Two crossing axes let a fingertip tilt freely in a haptic device. This part is the centre of that universal joint. Datum: the point where the axes, y and z, must meet.

- Each axis runs on two ball bearings, 2 × 5 × 2.3 mm, inner ring 2.9 mm across, outer faces 5.7 mm from the centre.
- Each axis has a yoke with 12.2 mm between its arms.
- Two sensor holders lie against the faces at x +3.5 and −3.5. Each is held by an M2 screw on the x axis that reaches 3 mm in.
- One holder has a locating peg, 1.45 mm across and 1.5 mm long, at y and z both +3.9 or both −3.9, depending on the digit.
- Load: 4.8 N through the centre.
- The axes should meet within a few hundredths of a millimetre.
- 20 a year.

Four bearing seats must point at one centre, so all of them are cut in a single block. It is milled from aluminium 6061: squared up, then turned a quarter at a time about x against the same vise jaw and stop. These repeat each seat's distance from a face, so opposite seats miss each other by whatever the width differs from twice that distance. Both widths are therefore milled alike within 0.02 mm and measured, and the spindle is set at half of that.

The block is 11.4 mm square, which sets the bearings' faces and leaves 0.4 mm to each yoke arm. Its 7 mm thickness leaves a 1 mm wall beside the 4.99 mm seats, ample for 4.8 N. The seats are 0.01 mm tight, so the rings press in. Behind each is a relief 3.6 mm wide and 0.5 mm deep, so the inner ring turns free of the floor.

One M2 thread runs right through along x and takes both holders' screws, with 1 mm left between their tips. Two 1.6 mm holes on a diagonal take the peg, so the same block serves either digit.

The model, in build123d:

```python
"""Gimbal block."""

from build123d import *

M2 = 2
GIMBAL_BEARING = dict(bore=2, outer=5, width=2.3, ring=2.9)  # 682ZZ
LEAD_IN = 0.3
BEARING_PRESS = 0.01
BLOCK_T, BLOCK_W, BLOCK_RELIEF = 7, 11.4, (3.6, 0.5)
HOLDER_PEG_AT = 3.9
HOLDER_PEG_SEAT = 1.6
X, Y, Z = Vector(1, 0, 0), Vector(0, 1, 0), Vector(0, 0, 1)
CUT = Mode.SUBTRACT


def ends(size):
    """From and to; a single number is a width about the origin."""
    return sorted(size) if isinstance(size, (tuple, list)) else (-size / 2, size / 2)


def block(x, y, z, mode=Mode.ADD):
    spans = [ends(size) for size in (x, y, z)]
    with Locations(tuple(sum(span) / 2 for span in spans)):
        Box(*(hi - lo for lo, hi in spans), mode=mode)


def rod(d, at, way, length, mode=Mode.ADD):
    with Locations(Plane(at, z_dir=way)):
        Cylinder(d / 2, length, align=(Align.CENTER, Align.CENTER, Align.MIN), mode=mode)


def hole(d, at, way, depth, mouth=0):
    """A hole from a face; mouth is the diameter of its 90 degree countersink or lead-in."""
    rod(d, at, way, depth, CUT)
    if mouth:
        with Locations(Plane(at, z_dir=way)):
            Cone(mouth / 2, d / 2, (mouth - d) / 2, align=(Align.CENTER, Align.CENTER, Align.MIN), mode=CUT)


def seat(d, at, way, depth):
    hole(d, at, way, depth, d + 2 * LEAD_IN)


with BuildPart() as cross:
    block(BLOCK_T, BLOCK_W, BLOCK_W)
    for way in (Y, -Y, Z, -Z):
        seat(GIMBAL_BEARING["outer"] - BEARING_PRESS, way * BLOCK_W / 2, -way, GIMBAL_BEARING["width"])
        hole(BLOCK_RELIEF[0], way * BLOCK_W / 2, -way, GIMBAL_BEARING["width"] + BLOCK_RELIEF[1])
    hole(M2, (BLOCK_T / 2, 0, 0), -X, BLOCK_T)
    for k in (-HOLDER_PEG_AT, HOLDER_PEG_AT):  # for one holder's peg; the digit decides which of the two it takes
        hole(HOLDER_PEG_SEAT, (BLOCK_T / 2, k, k), -X, BLOCK_T)

result = cross.part
```
